Design the part that closes the open end of an air cylinder where its 3.99 mm rod comes out. Depths are from the joint face between cylinder block and housing.

- Block: seat 12.2 mm in diameter and 2.35 mm deep, then an 11.6 mm bore. An air duct enters the bore's side at depth 3.15.
- Housing: flat at depth 0, backing the part. A guide bush projects from it, 7 mm in diameter and 0.5 mm long.
- Piston: a 7.5 mm hub strikes this part at depth 3.3 with up to 76 N of air thrust.
- Seals to hold: a four-lobed rod ring 3.68 × 1.78 mm, and an O-ring 10.5 × 1 mm against the seat.
- Pressure: 8 bar.

The bush guides the rod, so this part must not touch it. Yearly need: 2,000.

The flange guides nothing, so it needs no bearing metal. Free-cutting brass is turned, with the rim, its groove and the rod seal's gland cut in one chucking.

The rim is 12.15 mm in diameter and 2.3 mm thick, with 0.05 mm of play in the seat both ways. Its groove has a 10.6 mm root and squeezes the O-ring by 20%.

The gland is an open 7.15 mm counterbore, 2.6 mm deep. The bush's end fills the first 0.5 mm and shuts it, so the ring drops in from the open side. Its squeeze is 11%.

A 0.7 mm lip at the bottom holds the ring, with a 4.2 mm hole that clears the rod. The 9 mm nose leaves an annular space for air from the duct. The piston's hub is wider than the gland, so the gland's wall takes the blow and the lip isn't bent.

The model, in CadQuery:

```python
"""Sealing flange. Shuts the bore, with the static seal round its rim and the rod seal in an open gland; the piston stops on its nose."""

from math import radians, tan
import cadquery as cq

EDGE_BREAK, LEAD_IN = 0.2, 0.3
RAMP_ANGLE = 30  # of the gland's lead-in, which the rod seal passes
RAMP_L = LEAD_IN / tan(radians(RAMP_ANGLE))
COLLAR_T = 0.5
GLAND_D = 7.15
GLAND_W = 2.1
STATIC_CORD = 1
STATIC_ROOT = 10.6
STATIC_GROOVE_W = 1.3
FLANGE_SEAT, FLANGE_PLAY, RIM_H = 12.2, 0.05, 2.3  # the seat is deeper by the play, so that the two blocks close on each other
NOSE_D, LIP_T, ROD_CLEARANCE = 9, 0.7, 4.2
GLAND_DEPTH = COLLAR_T + GLAND_W
FLANGE_T = GLAND_DEPTH + LIP_T


def ramp(mouth):
    """A conical lead-in, from its mouth at z = 0 down to a little more than LEAD_IN narrower a side."""
    return (
        cq.Workplane("XZ")
        .polyline([
            (0, 0),
            (mouth / 2, 0),
            (mouth / 2 - 1.5 * LEAD_IN, -1.5 * RAMP_L),
            (0, -1.5 * RAMP_L),
        ])
        .close()
        .revolve(360, (0, 0), (0, 1))
    )


nose = cq.Workplane("XY").circle(NOSE_D / 2).extrude(-FLANGE_T)

static_groove = (
    cq.Workplane("XZ")
    .moveTo(STATIC_ROOT / 2, -RIM_H / 2)
    .rect(STATIC_CORD, STATIC_GROOVE_W, centered=(False, True))
    .revolve(360, (0, 0), (0, 1))
)

result = (
    cq.Workplane("XY")
    .circle((FLANGE_SEAT - FLANGE_PLAY) / 2)
    .extrude(-RIM_H)
    .edges("%CIRCLE")
    .chamfer(EDGE_BREAK / 2)
    .union(nose)
    .cut(static_groove)
    .faces(">Z")
    .workplane(origin=(0, 0, 0))
    .cboreHole(ROD_CLEARANCE, GLAND_D, GLAND_DEPTH)
    .cut(ramp(GLAND_D + 2 * LEAD_IN))
)
```
